- Ties two parallel guide rods to the end of a link in a walking robot for children.
- Datum: the middle of the link's end face.
- Link: the face is 52 mm wide and 28 mm high where the yoke sits. It has four M5 threads at ±19 mm across and ±8 mm up. The link's end is 10 or 14 mm thick.
- Rods: 12 mm, ground, square to the face, at ±42 mm across. Each has an M6 thread in its end.
- Load: 580 N along the rods, 97 mm to one side of their plane. That bends the pair with 56 Nm. At the knee, the drive adds up to 60 Nm in the rods' plane. At the far end only one rod, the front one, is clamped lengthwise and the other slides. The front rod so carries the 580 N alone, 42 mm from the middle, which adds 24 Nm as the knee pushes straight, and the two share 84 Nm as bending.
- Room: ahead of the face every millimetre is lost to the slide, so use 10 mm at most. Beside the link's end there are 20 mm free behind the face.
- Indoor use, wiped down.
- Needed: 240 a year.

Each rod brings 28 Nm across the rods' plane and 42 Nm in it, together 51 Nm, into its socket, yet only 10 mm may be used ahead of the face. A socket that short would hold the rod poorly, so the bosses run backward past the link's end, where there is room.

The web is 8 mm thick. The 17 mm bosses reach 14 mm behind the face, which gives 12 mm bores 17 mm deep. The edge pressure is 6 × 51,000 / (12 × 17²) = 88 MPa. Between rod and link the web is twisted by the 28 Nm over a section of about 23 × 8 mm, at roughly 70 MPa. The 42 Nm bend the same section at 42,000 / (23 × 8² / 6) = 171 MPa beside the sliding rod; beside the clamped one the 580 N take a little off. Together that is a stress of about 210 MPa. Pressure and stress are well within 7075-T6, which yields near 500 MPa.

A 5 mm floor closes each bore. A countersunk M6 from behind pulls the rod against it, so the rod is held by more than its fit. The heads of the four M5 sit in recesses 10 mm wide and 3 mm deep on the rod side. The yoke is milled in two set-ups.

The part in CadQuery (millimetres):

```python
"""Rod yoke. The web is bolted on at Z = 0, and the rods enter their bosses at mouth."""

import math
import cadquery as cq

CLEAR = {3: 3.4, 4: 4.5, 5: 5.5, 6: 6.6}
SINK = 2.24
LEAD_IN = 0.4
HOUSING_Z = 15
DECK_Z = 43
HOUSING_HALF = 26
ROD_D = 12
ROD_Y = 42
EAR_R = 8.5
END_BOLTS = [(y, z) for y in (-19, 19) for z in (-8, 8)]
YOKE_WEB, YOKE_BOSS, YOKE_BORE, YOKE_RECESS = 8, 14, 17, (10, 3)


def polar(r, angle):
    return r * math.cos(math.radians(angle)), r * math.sin(math.radians(angle))


RODS = [(-ROD_Y, 0), (ROD_Y, 0)]
END_HALF = (DECK_Z - HOUSING_Z) / 2


def end_plate():
    """The section that joins the end of the link to the two rods."""
    x, y = HOUSING_HALF - 3, END_HALF - 3  # centre of a corner of radius 3
    # direction from both centres to the ends of their common tangent
    out = math.degrees(math.atan2(y, x - ROD_Y) - math.acos((EAR_R - 3) / math.dist((ROD_Y, 0), (x, y))))
    ex, ey = polar(EAR_R, out)
    sx, sy = polar(3, out)
    mx, my = polar(3, (out + 90) / 2)
    return (
        cq.Workplane("XY")
        .moveTo(ROD_Y + ex, -ey)
        .threePointArc((ROD_Y + EAR_R, 0), (ROD_Y + ex, ey))
        .lineTo(x + sx, y + sy)
        .threePointArc((x + mx, y + my), (x, END_HALF))
        .lineTo(-x, END_HALF)
        .threePointArc((-x - mx, y + my), (-x - sx, y + sy))
        .lineTo(-ROD_Y - ex, ey)
        .threePointArc((-ROD_Y - EAR_R, 0), (-ROD_Y - ex, -ey))
        .lineTo(-x - sx, -y - sy)
        .threePointArc((-x - mx, -y - my), (-x, -END_HALF))
        .lineTo(x, -END_HALF)
        .threePointArc((x + mx, -y - my), (x + sx, -y - sy))
        .close()
    )


mouth = YOKE_WEB

foot = mouth - YOKE_WEB - YOKE_BOSS
bosses = cq.Workplane("XY").workplane(offset=foot).pushPoints(RODS).circle(EAR_R).extrude(mouth - foot)
part = end_plate().extrude(YOKE_WEB).union(bosses)

part = (
    part.faces(">Z").workplane(origin=(0, 0, mouth))
    .pushPoints(RODS).cskHole(ROD_D, ROD_D + 2 * LEAD_IN, 90, depth=YOKE_BORE)
)
part = (
    part.faces("<Z").workplane(origin=(0, 0, foot))
    .pushPoints(RODS).cskHole(CLEAR[6], SINK * 6, 90)
)
part = (
    part.faces(">Z").workplane(origin=(0, 0, YOKE_WEB))
    .pushPoints(END_BOLTS).cboreHole(CLEAR[5], *YOKE_RECESS)
)

result = part
```
